Along each side of a carrier's electrics box, something must hold the lid at the right height over its foam seal and pass the weight of the loaded bed, about 5.3 kN a side, into the box wall. It lies on a 3 mm flange whose flat runs from 203 mm outward from the box's centreline, inside a 12 mm wide foam tape that starts at 236 mm; the tape is 6 mm thick and seals when squeezed to 4, and across the ends it starts 646 mm from the box's middle. On a line 219 mm out, M10 frame bolts pass up through it 410 mm either way from the middle, and M5 lid screws come down at the middle and 300 mm either way; 600 a year, outdoors.

The seal sets the thickness. A solid bar 4 mm thick stops the lid when the 6 mm tape has been squeezed to 4, however hard the screws are turned, and it takes the bed's weight so that the foam doesn't.

Flat bar of 30 x 4 mm in S235 fits the space. Centred on the 219 mm line, it covers 204 to 234 mm and leaves 2 mm to the tape. At 1,280 mm long it ends 6 mm short of the tape across each end. It is sawn, drilled and welded to the flange.

The three M5 holes are tapped in the bar itself. Four millimetres give five turns of thread, more than the 3 mm flange would. The two frame bolts only pass through, so their holes are 12.5 mm and leave room for error when the frame is lowered on.

The model, in CadQuery:

```python
"""Lid seat. A flat bar on a wall's flange, tapped for the lid's screws."""

import cadquery as cq

LENGTH = 1410
NUT_HOLE = {5: 7, 6: 8, 8: 10.5, 10: 12.5}
FRAME_W = 40
BEARER_PITCH = 300
BEARER_X = [-(LENGTH - FRAME_W) / 2, *((k - 1.5) * BEARER_PITCH for k in range(4)), (LENGTH - FRAME_W) / 2]
LUG = 40
FRAME_BOLT = 10
BOX_BOLT_X = BEARER_X[4] - (FRAME_W + LUG) / 2
BOX_L = 1280
LID_SCREW = 5
LID_SCREW_X = [-BEARER_PITCH, 0, BEARER_PITCH]
SEAT_W = 30
SEAT_T = 4

seat = (
    cq.Workplane("XY")
    .box(BOX_L, SEAT_W, SEAT_T)
    .faces(">Z")
    .workplane(origin=(0, 0, 0))
    .pushPoints([(-BOX_BOLT_X, 0), (BOX_BOLT_X, 0)])
    .hole(NUT_HOLE[FRAME_BOLT])
    .faces(">Z")
    .workplane(origin=(0, 0, 0))
    .pushPoints([(x, 0) for x in LID_SCREW_X])
    .hole(LID_SCREW)
)

result = seat
```
